At the back of a zoom lens, one glass group has to move 1 mm each way along the axis to set the back focus, and then stay put. The glass is 36 mm in diameter with a 2.5 mm rim, and needs 34 mm clear. Measured forward from the lens's flange, its rear rim sits nominally at 5.5 mm. The lens mount around it has a 44 mm bore from 3 to 14 mm and an M46 x 0.75 internal thread from 16 to 25.5 mm, where the next glass begins. A window in the mount's side, 32 mm round and 4 mm along the axis, is centred at 10.6 mm; an M3 set screw comes in at 6 mm. Stray light must be kept down. Make 150 a year.

A threaded sleeve moves the glass and keeps it square. It is 19 mm long: a plain pilot of 43.96 mm runs in the 44 mm bore, and the front 6 mm carries the M46 x 0.75 thread. The whole thread stays engaged over the full 2 mm of travel, with 1 mm free behind the cell at its nominal place.

The glass rests on a 1.5 mm lip with 34 mm clear and is cemented in a 36 mm seat. Pilot, thread and seat are turned in one chucking from 6061 tube, so the glass runs true with the thread.

Eight 2 mm holes round the pilot take a tommy bar through the window. At 45° spacing one is always in reach, and the 4 mm window lets the bar follow 1 mm each way. An eighth of a turn moves the glass 0.09 mm. The holes are blind, so no light comes through. The set screw then locks the pilot. Black anodising cuts reflections.

CAD program (CadQuery, mm):

```python
"""Relay cell. Its thread sets the back focus, 1 mm each way.

z runs forward from the cell's rear end, nominally 4 mm ahead of the lens's flange; RELAY_CELL_Z and TOMMY_Z count from 8 mm behind the flange.
"""

from math import radians, tan
import cadquery as cq

RELAY_CELL_Z = (12, 31)
RELAY_CELL_D = 44
RELAY_THREAD = (46, 0.75)
RELAY_LIP = 1.5
TOMMY_Z = 18.6

RELAY_CELL_L, RELAY_CELL_R, RELAY_THREAD_L = RELAY_CELL_Z[1] - RELAY_CELL_Z[0], RELAY_CELL_D / 2 - 0.02, 6
RELAY_GLASS_R, RELAY_CLEAR_R = 36 / 2, 34 / 2
THREAD_R = RELAY_THREAD[0] / 2
EDGE, THREAD_EDGE = 0.3, 0.5  # chamfers

# A turned section of (r, z) with its square outer corners chamfered
RELAY_CELL_SECTION = [
    (RELAY_CLEAR_R, EDGE), (RELAY_CLEAR_R + EDGE, 0),
    (RELAY_CELL_R - EDGE, 0), (RELAY_CELL_R, EDGE),
    (RELAY_CELL_R, RELAY_CELL_L - RELAY_THREAD_L),
    (THREAD_R, RELAY_CELL_L - RELAY_THREAD_L),
    (THREAD_R, RELAY_CELL_L - THREAD_EDGE), (THREAD_R - THREAD_EDGE, RELAY_CELL_L),
    (RELAY_GLASS_R + EDGE, RELAY_CELL_L), (RELAY_GLASS_R, RELAY_CELL_L - EDGE),
    (RELAY_GLASS_R, RELAY_LIP),
    (RELAY_CLEAR_R + EDGE, RELAY_LIP), (RELAY_CLEAR_R, RELAY_LIP - EDGE),
]

part = cq.Workplane("XZ").polyline(RELAY_CELL_SECTION).close().revolve(360, (0, 0, 0), (0, 1, 0))

# Blind tommy holes with a drill point, square to the rim
TOMMY_D, TOMMY_DEPTH = 2, 2.5
tommy_tip = TOMMY_D / 2 / tan(radians(59))
tommy_hole = (
    cq.Workplane("XZ", origin=(RELAY_CELL_D / 2, 0, TOMMY_Z - RELAY_CELL_Z[0]))
    .polyline([(0, 0), (0, TOMMY_D / 2), (-TOMMY_DEPTH, TOMMY_D / 2), (-TOMMY_DEPTH - tommy_tip, 0)])
    .close()
    .revolve(360, (0, 0, 0), (1, 0, 0))
)
for a in range(0, 360, 45):
    part = part.cut(tommy_hole.rotate((0, 0, 0), (0, 0, 1), a))

result = part
```
